This is the outer shell of a 20 mm instrument motor. It closes the magnetic circuit round a rotating copper cup and carries both end shields. Distances run rearward from its front face.

- Magnet: 13.4 mm across, 3.5 to 26.5 mm; 0.35 T at 7.2 mm radius.
- Cup: 15.1 mm outside, 3.5 to 30 mm, inserted from the rear.
- Instrument clamp: 20 mm bore, 2 to 27 mm.
- Front shield: 14.97 mm pilot, 2.7 mm long; four M1.6 screws at 0, 90, 180 and 270° on a 17.5 mm circle, entering 2.3 mm; a 1 mm pin at 45° on that circle, 3 mm deep.
- Rear shield: 15.97 mm pilot from 31.2 mm, shoulder at 35.5 mm; three countersunk M1.6 screws at 32.8 mm, at 90, 250 and 290°.
- Lead bushing: 4.5 mm, at 0°, centred at 36 mm.
- Push-on cover: 18.3 mm bore, from 30.3 mm.
- Brushes must be visible from 180°, at 31.4 to 33.2 mm.
- 5,000 a year.

The shell has to carry flux, so it is mild steel. With a 15.4 mm bore the cup has 0.15 mm of air all round, and the 2.3 mm wall carries 0.35 x 7.2 / 2.3 = 1.1 T, below saturation.

It is turned from tube with both shield seats in one chucking, because the narrow gap depends on their alignment. Behind the magnet the bore opens to 16 mm, so the cup enters freely.

The front seat is 15 mm. The rear skirt is 18.33 mm outside, 0.03 mm over the cover's bore, so the cover grips it.

Two openings are milled in the skirt. The window at 180° is 11 mm wide and starts at 31 mm. The notch for the bushing is 4.6 mm wide, and its floor stops 0.35 mm short of the bushing, so the rear shield seats on its shoulder alone. Nickel plating protects the steel.

The model, in FreeCAD:

```python
"""Housing. The outer stator, which closes the flux. z = 0 at its front face.
Sizes named ..._AT or ..._END count from the motor's front face, which lies RIM_END (2 mm) further forward."""

import FreeCAD as App
import Part
from FreeCAD import Vector

BODY_D = 20  # clamping diameter
RIM_END = 2
HOUSING_END = 32.3
EDGE, LEAD_IN = 0.15, 0.3  # chamfers: broken edges, and ends that enter a fit
SCREW_D = 1.6
SCREW_PITCH = 0.35
TAP_DRILL = SCREW_D - SCREW_PITCH
SHIELD_SCREW = (3, 0.96, 3)  # DIN 963
RIM_SCREWS, RIM_SCREW_R = 4, 8.75
RIM_TAP_DEPTH, RIM_DRILL_DEPTH = 2.85, 3.4
PIN_D = 1
PIN_GRIP = 3
RIM_PIN_ANGLE = 45
MAGNET_D = 13.4
MAGNET_L = 23
MAGNET_AT = 5.5
MAGNET_END = MAGNET_AT + MAGNET_L
AIR_GAP = 0.15
CUP_WALL = 0.7
CUP_BORE = MAGNET_D + 2 * AIR_GAP
CUP_D = CUP_BORE + 2 * CUP_WALL
HOUSING_BORE = CUP_D + 2 * AIR_GAP
SEAT_D, SEAT_END = 15, 5
COVER_D, COVER_WALL = 19, 0.35
COVER_BORE = COVER_D - 2 * COVER_WALL
COVER_GRIP = 0.03
SKIRT_D, SKIRT_BORE, SKIRT_END, SKIRT_TAPER = COVER_BORE + COVER_GRIP, 16, 37.5, 0.8
WINDOW_W, WINDOW_AT = 11, 33
BUSHING_D = 4.5
BUSHING_WAY = BUSHING_D + 0.1  # its room in the skirt
SKIRT_NOTCH_AT = 35.4  # the notch's floor stands clear of the bushing, so that the rear shield seats on its shoulder alone
SHIELD_SCREW_ANGLES = (90, 250, 290)  # uneven, so that the shield fits one way only
SHIELD_SCREW_AT, SHIELD_SCREW_TOP, SHIELD_SCREW_HOLE = 34.8, 9, 1.8
SHIELD_SCREW_LAND = SHIELD_SCREW[1] - (SHIELD_SCREW[0] - SCREW_D) / 2
SINK_D = SHIELD_SCREW[0] + SKIRT_D - 2 * (SHIELD_SCREW_TOP - SHIELD_SCREW_LAND)
X, Y, Z = Vector(1, 0, 0), Vector(0, 1, 0), Vector(0, 0, 1)


def half_section(*corners):
    """The face of a turned piece, from corners (diameter, z) or (diameter, z, chamfer)."""
    ends = [Vector(c[0] / 2, 0, c[1]) for c in corners]
    points = []
    for i, c in enumerate(corners):
        if len(c) == 3:
            for neighbour in (ends[i - 1], ends[(i + 1) % len(ends)]):
                points.append(ends[i] + (neighbour - ends[i]).normalize() * c[2])
        else:
            points.append(ends[i])
    return Part.Face(Part.makePolygon(points + points[:1]))


def radial_planes(radius, z):
    """Planes that face outward at the rear shield's screws."""
    outward = App.Placement(Vector(radius, 0, z), App.Rotation(Y, 90))
    return [App.Placement(Vector(), App.Rotation(Z, angle)) * outward for angle in SHIELD_SCREW_ANGLES]


step, taper, shoulder, length = (at - RIM_END for at in (SEAT_END, MAGNET_END, HOUSING_END, SKIRT_END))
part = half_section(
    (SEAT_D, 0, EDGE), (BODY_D, 0, EDGE), (BODY_D, shoulder, EDGE), (SKIRT_D, shoulder), (SKIRT_D, length, LEAD_IN),
    (SKIRT_BORE, length, LEAD_IN), (SKIRT_BORE, taper + SKIRT_TAPER), (HOUSING_BORE, taper), (HOUSING_BORE, step),
    (SEAT_D, step)).revolve(Vector(), Z, 360)

for i in range(RIM_SCREWS):
    at = App.Rotation(Z, i * 360 / RIM_SCREWS).multVec(X * RIM_SCREW_R)
    part = part.cut(Part.makeCylinder(SCREW_D / 2, RIM_TAP_DEPTH, at))
    part = part.cut(Part.makeCylinder(TAP_DRILL / 2, RIM_DRILL_DEPTH, at))
at = App.Rotation(Z, RIM_PIN_ANGLE).multVec(X * RIM_SCREW_R)
part = part.cut(Part.makeCylinder(PIN_D / 2, PIN_GRIP, at))

# The 90 degree countersinks run on a little past the skirt.
sink_h = SINK_D / 2 + 0.2
hole = Part.makeCylinder(SHIELD_SCREW_HOLE / 2, SKIRT_D - SKIRT_BORE, Vector(), -Z)
sink = Part.makeCone(0, sink_h, sink_h, Vector(0, 0, -SINK_D / 2))
for plane in radial_planes(SKIRT_D / 2, SHIELD_SCREW_AT - RIM_END):
    part = part.cut(hole.transformed(plane.toMatrix()))
    part = part.cut(sink.transformed(plane.toMatrix()))

# A notch for the lead bushing, and opposite it a window on the brushes and the track.
for side, width, start in ((1, BUSHING_WAY, SKIRT_NOTCH_AT), (-1, WINDOW_W, WINDOW_AT)):
    corner = Vector(side * BODY_D / 2 - BODY_D / 2, -width / 2, start - RIM_END)
    part = part.cut(Part.makeBox(BODY_D, width, SKIRT_END - start, corner))

result = part.removeSplitter()
Part.show(result)
```
